A welding robot's turret turns on a fixed base. This part, on the base, ends the turn at 166° to either side.

- Seat: a flat face with a Ø25 bore, 41 mm deep, 202 mm behind the turning axis. An M6 thread lies 22 mm further out.
- The turret's lug is 40 mm wide with parallel sides. It reaches 212 mm from the axis and stands 12 to 44 mm above the seat.
- The lug must meet a bought buffer squarely on each side: Ø30, 15 mm high, held by an M6 × 12 screw through a 3 mm foot.
- Load: 1,150 N m about the turning axis. In a crash at full speed this part should give way before the base, and be replaceable.
- Keep outside 180 mm from the axis and under 58 mm above the seat.
- 300 a year.

The lug arrives 14° short of straight behind, so the block is a wedge with each flank leaning 14°. It is 44 mm wide at the outer end and 20 mm at the inner. Each buffer then faces the lug squarely, 197 mm from the axis and 28 mm above the seat.

The force is 1,150 / 0.197 = 5.8 kN. A Ø25 shank, 40 mm long, takes it in the bore: 5,800 × 28 / 1,534 = 106 MPa in bending, against 215 for S235 in bar over 40 mm thick. The line of force passes about 1 mm from the shank's middle, so the block hardly tries to turn. One M6 screw, sunk 16 mm into the top, holds it down.

Mild steel suits the crash case, because the shank bends instead of snapping. The block is milled from solid, 44 mm high, with 11 mm of M6 thread in each flank.

The model, in OpenSCAD:

```openscad
/*
Stop block.

The origin is the middle of the bore's mouth, on the seat; the turning axis, J1, stands at x = 202.
STOP_ENDS, STOP_X, STOP_SCREW_X and LUG_X count from that axis, STOP_Z and LUG_Z from the base's underside.
*/

$fn = 96;
EPS = 0.01;

J1_LIMIT = 165;
OVERRUN = 1;  // degrees past the limits of J1, J2 and J3 at which their buffers are met
LEAD = 0.5;  // lead-in chamfer
FIT = 0.03;  // a spigot's clearance in its bore
M6_PITCH = 1;
M6_CLEAR = 6.6;

// Polyurethane on a steel foot; it goes solid on the head of its screw.
BUFFER_D = 30;
BUFFER_H = 15;
BUFFER_FOOT = 3;
BUFFER_SCREW = 6;
BUFFER_SCREW_L = 12;

STOP_ENDS = [-233, -184];
STOP_Z = 257;
STOP_X = -202;
STOP_H = 44;
STOP_SHANK = 25;  // a blow at full speed bends the shank, and the block is changed
STOP_SHANK_L = 40;
STOP_SCREW_X = -224;
STOP_CORNER = 1;
LUG_X = 212;
LUG_W = 40;
LUG_Z = [269, 301];
POINT = 0.3;  // a twist drill's point, in diameters

STOP_ANGLE = 180 - J1_LIMIT - OVERRUN;
STOP_FLANK = LUG_W / 2 + BUFFER_H;
SEAT_D = 11;
SEAT_H = 16;
J1_BUFFER_AT = [BUFFER_D / 2 - LUG_X, (LUG_Z[0] + LUG_Z[1]) / 2 - STOP_Z];

// A blind tapped hole, down from its mouth at the origin.
module tapped(size, pitch, depth) {
    r = size / 2;
    core = (size - pitch) / 2;
    drilled = depth + 2.5 * pitch;
    rotate_extrude()
        polygon([
            [0, EPS], [r, EPS], [r, -depth], [core, -depth],
            [core, -drilled], [0, -drilled - POINT * 2 * core]
        ]);
}

module stop_outline() {
    flank = [for (x = STOP_ENDS) [x - STOP_X, -x * tan(STOP_ANGLE) - STOP_FLANK / cos(STOP_ANGLE)]];
    offset(r = STOP_CORNER) offset(delta = -STOP_CORNER)
        polygon([flank[0], flank[1], [flank[1].x, -flank[1].y], [flank[0].x, -flank[0].y]]);
}

module shank() {
    r = (STOP_SHANK - FIT) / 2;
    rotate_extrude()
        polygon([
            [0, -STOP_SHANK_L], [r - LEAD, -STOP_SHANK_L],
            [r, -STOP_SHANK_L + LEAD], [r, EPS], [0, EPS]
        ]);
}

module stop_hole() {
    translate([STOP_SCREW_X - STOP_X, 0, 0]) {
        translate([0, 0, -EPS])
            cylinder(d = M6_CLEAR, h = STOP_H + 2 * EPS);
        translate([0, 0, STOP_H - SEAT_H])
            cylinder(d = SEAT_D, h = SEAT_H + EPS);
    }
}

module j1_buffer_thread() {
    translate([-STOP_X, 0, 0])
        rotate([0, 0, -STOP_ANGLE])
            translate([J1_BUFFER_AT[0], -STOP_FLANK, J1_BUFFER_AT[1]])
                rotate([-90, 0, 0])
                    tapped(BUFFER_SCREW, M6_PITCH, BUFFER_SCREW_L - BUFFER_FOOT + 2);
}

difference() {
    union() {
        linear_extrude(height = STOP_H) stop_outline();
        shank();
    }
    stop_hole();
    j1_buffer_thread();
    mirror([0, 1, 0]) j1_buffer_thread();
}
```
